We need the layer that passes heat from three copper plates into an aluminium housing and keeps them electrically apart.

The housing offers a milled land, 48 x 77 mm, with 3 mm corner radii. Each short side has a notch 20 mm wide with a round end, whose centre lies 27.5 mm from the land's middle. Around the land the floor is 0.5 mm lower. The plates cover the land to its edge, 1 mm apart, and may be slightly bowed. Screws pull them down by the circuit board soldered on top of them; the board, not the copper, lands on aluminium stops, which will be milled to suit your thickness.

The worst device loses 8.6 W through a 10.2 x 15.6 mm tab; allow 6 K across the layer. The plates see up to 100 V against the housing. The housing reaches about 130 °C, on a vibrating vehicle. Quantity: 200,000 a year.

A bowed plate on a dry sheet leaves air gaps, so I dispense a filled silicone adhesive wet and let it cure under the screwed-down plates. It fills the bow and then holds the plates.

The layer is 0.3 mm thick. At 3.5 W/mK, the area under one tab alone gives 0.0003 / (3.5 x 0.000159) = 0.54 K/W, or 4.6 K at 8.6 W. Spreading in the copper lowers that.

Glass beads of 0.2 mm in the adhesive keep the copper off the casting, even where a plate bows down. 100 V across 0.2 mm is 0.5 kV/mm, which is light duty for silicone.

The adhesive squeezes out 1 mm past the land all round and hangs down its 0.5 mm step. That covers the land's edge, where plate and bare aluminium would otherwise face each other across 0.3 mm.

The part in CadQuery (millimetres):

```python
"""Thermal pad.

The origin lies under the land's middle, level with the lower floor around it; Z points to the plates.
FLOOR and LAND_Z are depths from the housing's open face.
"""

import cadquery as cq

BOLT_PITCH = 79
FLOOR = 8.5
LAND_LENGTH, LAND_WIDTH, LAND_R, LAND_Z, LAND_NOTCH_Y = 48, 77, 3, 8, 27.5  # milled flat under the phase plates
NOTCH_R, NOTCH_BLEND = 10, 2  # land, pad, plates and board clear the bosses
PAD_T, PAD_OVER = 0.3, 1


def notched(length, width, height, corner_r, notch_r, blend_r, notch_y):
    """A rounded rectangular plate with a notch round each bolt boss."""
    notches = (
        cq.Workplane("XY")
        .pushPoints([(0, side * (notch_y + BOLT_PITCH / 2)) for side in (1, -1)])
        .slot2D(BOLT_PITCH + 2 * notch_r, 2 * notch_r, 90)
        .extrude(height)
    )
    return (
        cq.Workplane("XY")
        .rect(length, width)
        .extrude(height)
        .edges("|Z")
        .fillet(corner_r)
        .cut(notches)
        .edges("|Z")
        .filter(lambda e: abs(e.Center().x) < notch_r + 0.1 and abs(e.Center().y) > width / 2 - 0.1)
        .fillet(blend_r)
    )


def land_plate(height, over=0):
    return notched(LAND_LENGTH + 2 * over, LAND_WIDTH + 2 * over, height,
                   LAND_R + over, NOTCH_R - over, NOTCH_BLEND + over, LAND_NOTCH_Y)


land = land_plate(FLOOR - LAND_Z)
pad = land_plate(FLOOR - LAND_Z + PAD_T, PAD_OVER).cut(land)

result = pad
```
